In a robot's wrist, a short shaft with a mitre gear runs in one double-row ball bearing. Design the carrier that holds this bearing in the iron fork and lets shaft, bearing and gear go in as one unit.

Distances run along the shaft from the gear's apex. The bearing, 20 x 47 x 20.6, lies from 38 to 58.6 mm. The fork has a 60 mm bore from 29 to 58.6, where it ends in a flat face with three M4 threads on a 70 mm circle. You insert from that face.

On the side without a thread another gear turns close by: its teeth come within 28.8 mm of the shaft's axis, its end washer within 29, and the head of its end screw within 21, but that only from 65.5 mm on. The three threads lie at 90, 180 and 270 degrees from that side.

The mitre gear loads the bearing with 1.7 kN sideways and pushes it away from the apex with 0.4 kN. Grease all round. 400 a year.

The mesh depends on the bearing sitting true to the fork's bore, so I turn the pilot and the bearing seat in one chucking, from C45.

The pilot is 59.96 mm and runs from 33 to 58.6 mm. The seat inside is 46.98, a light press fit for the bearing. It ends in a lip with a 42 mm opening, on the side toward which the gear pushes, so the thrust goes into steel and not into the fit.

The flange is 79 mm across and 4.4 thick, with three 4.5 mm holes at the fork's threads.

A flat along the whole length, 27.5 mm from the axis, passes the neighbouring teeth by 1.3 mm and the washer by 1.5. The screw's head turns 2.5 mm beyond the flange, which ends at 63. The wall beside the bearing is 4 mm there and 6.5 elsewhere.

CAD program (build123d, mm):

```python
"""Neck sleeve."""

import math
from collections import namedtuple
from build123d import *

X = Vector(1, 0, 0)
Z = Vector(0, 0, 1)
O = Vector(0, 0, 0)
CUT = Mode.SUBTRACT
STOCK = 4  # on the machined faces of castings
LEAD = 0.5
PLAY = 0.04
TIGHT = 0.02
PITCH = {3: 0.5, 4: 0.7, 5: 0.8, 6: 1, 8: 1.25, 10: 1.5, 12: 1.75, 16: 2, 20: 2.5}
CORE = {3: 2.5, 4: 3.3, 5: 4.2, 6: 5, 8: 6.8, 10: 8.5, 12: 10.2, 16: 14, 20: 17.5}
CLEAR = {3: 3.4, 4: 4.5, 5: 5.5, 6: 6.6, 8: 9, 10: 11, 12: 13.5, 16: 17.5, 20: 22}
BEARINGS = {"61826": (130, 165, 18), "6011": (55, 90, 18), "6007": (35, 62, 14),
            "3204": (20, 47, 20.6), "6204": (20, 47, 14), "6904": (20, 37, 9), "6804": (20, 32, 7), "3202": (15, 35, 15.9), "22208": (40, 80, 28)}
Mitre = namedtuple("Mitre", "module teeth face toe back")  # from the apex to its front, and to the bearing behind its shim
SMALL_MITRE = Mitre(2.5, 20, 10, 18.5, 38)
SLEEVE_D = 60
SLEEVE_NOSE = 33
SLEEVE_FLANGE = (79, 4.4)
SLEEVE_SCREWS = (70, (90, 210, 330))
SLEEVE_LIP = SMALL_MITRE.back + BEARINGS["3204"][2]
NECK_FLAT = 27.5
NECK_SCREWS = (SLEEVE_SCREWS[0], (90, 180, 270))


def polar(r, angle, at=(0, 0)):
    return at[0] + r * math.cos(math.radians(angle)), at[1] + r * math.sin(math.radians(angle))


def outline(points):
    """A face through corners (a, b); a third number rounds that corner."""
    spots, ends = [Vector(*p[:2]) for p in points], []
    for k, here in enumerate(spots):
        r = points[k][2] if len(points[k]) > 2 else 0
        back, ahead = (spots[k - 1] - here).normalized(), (spots[(k + 1) % len(spots)] - here).normalized()
        half = math.radians(back.get_angle(ahead)) / 2
        ends.append([here + back * (r / math.tan(half)), here + (back + ahead).normalized() * (r / math.sin(half) - r), here + ahead * (r / math.tan(half))] if r else [here])
    edges = []
    for corner, following in zip(ends, ends[1:] + ends[:1]):
        edges += [Edge.make_three_point_arc(*corner)] if len(corner) > 1 else []
        edges += [Edge.make_line(corner[-1], following[0])] if (corner[-1] - following[0]).length > 1e-6 else []
    face = Face(Wire(edges))
    return face if face.normal_at().Z > 0 else -face


def oblong(wide, high, r=0, at=(0, 0)):
    return outline([(at[0] + sx * wide / 2, at[1] + sy * high / 2, r) for sx, sy in ((-1, -1), (1, -1), (1, 1), (-1, 1))])


def span(a0, a1, b0, b1, r=0):
    return oblong(abs(a1 - a0), abs(b1 - b0), r, ((a0 + a1) / 2, (b0 + b1) / 2))


def across(way, level=0.0):
    """The plane square to an axis, at that coordinate. Its own x and y are the two other axes, in their order."""
    plane = Plane.YZ if way.X else Plane.XZ if way.Y else Plane.XY
    return Plane(Vector(*map(abs, way)) * level, plane.x_dir, plane.z_dir)


def spot(way, level, a, b):
    return across(way, level).from_local_coords((a, b))


def ring(at, way, circle, angles):
    return [at + spot(way, 0, *polar(circle / 2, a)) for a in angles]


def pose(at, way=Z, x=None, turn=0.0):
    """Puts a piece's z along way."""
    return Plane(at, x or across(way).x_dir, way).location * Rot(0, 0, turn)


def spun(profile, at=O, way=Z, mode=Mode.ADD):
    """A half section (radius, length) revolved about the axis through at."""
    revolve(pose(at, way) * (Plane.XZ * outline(profile)), Axis(at, way), mode=mode)


def chamfered(profile, size=LEAD):
    """A turned half section with its square outside corners broken."""
    area, out = sum(a[0] * b[1] - b[0] * a[1] for a, b in zip(profile, profile[1:] + profile[:1])), []
    for k, p in enumerate(profile):
        here = Vector(*p[:2])
        back, ahead = Vector(*profile[k - 1][:2]) - here, Vector(*profile[(k + 1) % len(profile)][:2]) - here
        c = p[2] if len(p) > 2 else min(size, 0.4 * back.length, 0.4 * ahead.length)
        outside = ahead.cross(back).Z * area > 0 and abs(back.dot(ahead)) < 1e-6 and p[0] > 0 and c
        out += [tuple(here + side.normalized() * c)[:2] for side in (back, ahead)] if outside else [p[:2]]
    return out


def stepped(outer, inner=()):
    """The half section of a turned piece from its steps, each (diameter, from, to), outside and inside."""
    line = lambda steps: [p for d, a, b in steps for p in ((d / 2, a), (d / 2, b))]
    points = line(outer) + line(inner or [(0, outer[0][1], outer[-1][2])])[::-1]
    return chamfered([p for k, p in enumerate(points) if p != points[k - 1]])


Flat = namedtuple("Flat", "name way level shape high")  # all inside shape is cleared, from level to high above it
Seat = namedtuple("Seat", "name way at d deep fit", defaults=(False,))  # a round pocket; a fit has a lead-in
Holes = namedtuple("Holes", "name way spots d deep kind sunk fine flat", defaults=("through", None, None, False))


def pitch_of(h):
    return h.fine or PITCH[h.d]


def core_of(h):
    return h.d - h.fine if h.fine else CORE[h.d]


def hole_end(h):
    return h.deep + ((2 if h.flat else 3) * pitch_of(h) if h.kind == "tapped" else 0.5 if h.kind == "reamed" else 0)


def hole_section(h):
    core, end = core_of(h) if h.kind == "tapped" else h.d, hole_end(h)
    point = 0.3 * core if h.kind in ("tapped", "blind", "reamed") and not h.flat else 0
    mouth = [(h.sunk[0] / 2, STOCK + 2), (h.sunk[0] / 2, -h.sunk[1]), (h.d / 2, -h.sunk[1])] if h.sunk else [(h.d / 2, STOCK + 2)]
    thread = [(h.d / 2, -h.deep), (core / 2, -h.deep)] if h.kind == "tapped" else []
    return [(0, STOCK + 2), *mouth, *thread, (core / 2, -end), (0, -end - point)]


def cutters(f):
    """The metal that a feature takes away."""
    if isinstance(f, Flat):
        return [Solid.extrude(across(f.way, f.level) * f.shape, f.way * f.high)]
    if isinstance(f, Seat):
        mouth = [(0, 1), (f.d / 2 + LEAD + 1, 1), (f.d / 2, -LEAD)] if f.fit else [(0, 1), (f.d / 2, 1)]
        half, spots = [*mouth, (f.d / 2, -f.deep), (0, -f.deep)], [f.at]
    else:
        half, spots = hole_section(f), f.spots
    tool = Solid.revolve(Plane.XZ * outline(half), 360, Axis.Z)
    return [pose(p, f.way) * tool for p in spots]


def machine(features):
    for kinds in (Flat, Seat, Holes):
        if tools := [tool for f in features if isinstance(f, kinds) for tool in cutters(f)]:
            add(tools, mode=CUT)


def turned(profile, *features):
    with BuildPart() as p:
        spun(profile)
        machine(features)
    return p.part


def circle_of(level, screws):
    return ring(level * Z, Z, *screws)


SLEEVE_BORE = BEARINGS["3204"][1] - TIGHT


def sleeve(seat, nose=SLEEVE_NOSE, d=SLEEVE_D - PLAY):
    """A flanged bearing sleeve, measured along z from the gear's apex; its flange lies on seat."""
    end = seat + SLEEVE_FLANGE[1]
    return stepped([(d, nose, seat), (SLEEVE_FLANGE[0], seat, end)], [(SLEEVE_BORE, nose, SLEEVE_LIP), (42, SLEEVE_LIP, end)])


def sleeve_holes(seat, screws=SLEEVE_SCREWS):
    return [Holes("screws", Z, circle_of(seat + SLEEVE_FLANGE[1], screws), CLEAR[4], SLEEVE_FLANGE[1] + 0.3)]


NECK_SLEEVE_FLAT = Flat("flat", X, NECK_FLAT, span(-44, 44, SLEEVE_NOSE - 12, SLEEVE_LIP + 16, 11), 14)

result = turned(sleeve(SLEEVE_LIP), NECK_SLEEVE_FLAT, *sleeve_holes(SLEEVE_LIP, NECK_SCREWS))
```
